A lithium pouch cell of 51.5 x 34 x 8 mm, 27 g, has to be held inside a toy robot's belly, where a drop from 850 mm or a loose screw must not hurt it. The cell lies on a 1 mm adhesive foam pad and its three 1.3 mm wires leave at the middle of one short end. With the cell's centre as datum, the belly shell offers four bosses for 2.6 mm screws in one plane, at (±33, 11) and (±12, -23). A cover closes the part 11.5 mm behind that plane, with 2.6 mm screws at (0, ±22). A circuit board lies 4.8 mm in front of the plane. 50,000 a year are needed.

Pouch cells swell with age and don't forgive sharp points, so this is a smooth closed tray with room to spare. The pocket is 54 x 36 x 10 mm. Over pad and cell that leaves 10 - 1 - 8 = 1 mm for swelling, and about a millimetre along each side.

It is moulded in ABS with a 1.5 mm floor and walls of 1.8 mm at their foot. All walls are drafted, and the mould parts at the floor without slides.

No screw may reach the cell. The four fixing screws sit in 2 mm thick ears outside the pocket. The cover's two screws go into bosses at 22 mm from the middle, beyond the pocket's edge at 18 mm, with blind holes 10 mm deep. A notch 7 mm wide in one end wall lets the wires out without a bend. It starts 2 mm above the floor, and the full-height wall on either side of it still stops the cell from sliding.

An empty notch wouldn't keep out a loose screw. Above the wires it would stay open for 10 - 1 - 4 - 0.65 = 4.35 mm, and the cell's end is only 1.25 + 1.8 = 3 mm inside, so the tip of a 2.6 mm screw could touch it. In assembly the notch is therefore filled round the wires, over its full 7 x 8 mm, with neutral-cure silicone, which gives off no acetic acid to corrode the cell's contacts. Through the 1.8 mm wall that takes 7 x 8 x 1.8 = 100 mm³, or 0.1 ml. It goes in before the cover and is struck off level with the wall, so that the cover still seats; the wires are led on once it has skinned over.

CAD program (CadQuery, mm):

```python
"""Battery cradle, seen from behind.

z = 0 is the plane of the belly shell's bosses, 6.5 mm in front of the cell's centre; z points to the cover.
The screws' heights are counted from the table the toy stands on, with the cell's centre at POCKET_Z.
"""

import math
import cadquery as cq

WALL = 2  # ears
THIN = 1.5  # inner mouldings
DRAFT = 0.6  # walls, bosses and bores
SHELL_SCREW = dict(d=2.6, long=8, head=4.9, high=2.1, pilot=2.1, hole=3, boss=5.5)
POCKET_L = 54
POCKET_W = 36
POCKET_T = 10
POCKET_Z = 43
CRADLE_SCREWS, CRADLE_EAR_W = [(-33, 54), (33, 54), (-12, 20), (12, 20)], 8
CLAMP_SCREWS = [(0, POCKET_Z - 22), (0, POCKET_Z + 22)]


def slope(degrees):
    return math.tan(math.radians(degrees))


def peg(tip, root, d, draft=DRAFT):
    """A boss, pin or cored hole: d across at its tip, growing toward its root."""
    tip = cq.Vector(tip)
    way = cq.Vector(root) - tip
    return cq.Solid.makeCone(d / 2, d / 2 + way.Length * slope(draft), way.Length, tip, way)


def pilot(mouth, way, deep, screw):
    """The cored hole of a thread-forming screw, with its lead-in."""
    mouth, way = cq.Vector(mouth), cq.Vector(way)
    bottom = screw["pilot"] - 2 * (deep - screw["d"]) * slope(DRAFT)
    return [peg(mouth + way * deep, mouth, bottom), peg(mouth + way * 0.5, mouth, screw["pilot"] - 0.2, 42)]


top = THIN + POCKET_T
clamp_screws = [(x, z - POCKET_Z) for x, z in CLAMP_SCREWS]
ears = [(x, z - POCKET_Z) for x, z in CRADLE_SCREWS]

outline = cq.Sketch().rect(POCKET_L + 3.6, POCKET_W + 3.6).vertices().fillet(2.6)
cradle = cq.Workplane("XY").placeSketch(outline).extrude(top, taper=DRAFT)

for x, y in ears[1::2]:
    ear = cq.Workplane("XY", origin=(0, y, 0)).slot2D(2 * x + CRADLE_EAR_W, CRADLE_EAR_W).extrude(WALL)
    cradle = cradle.union(ear)
cradle = cradle.cut(cq.Workplane("XY").pushPoints(ears).circle(SHELL_SCREW["hole"] / 2).extrude(WALL))

for x, y in clamp_screws:
    cradle = cradle.union(cq.Workplane(obj=peg((x, y, top), (x, y, 0), SHELL_SCREW["boss"])))

pocket = cq.Sketch().rect(POCKET_L, POCKET_W).vertices().fillet(1)
cradle = cradle.cut(
    cq.Workplane("XY", origin=(0, 0, THIN)).placeSketch(pocket).extrude(POCKET_T, taper=-DRAFT)
)

# notch for the cell's leads, filled round them with silicone in assembly
cradle = cradle.cut(
    cq.Workplane("XY", origin=(POCKET_L / 2, 0, THIN + 2)).rect(6, 7).extrude(POCKET_T, taper=-2)
)

for x, y in clamp_screws:
    for bore in pilot((x, y, top), (0, 0, -1), POCKET_T, SHELL_SCREW):
        cradle = cradle.cut(cq.Workplane(obj=bore))

result = cradle
```
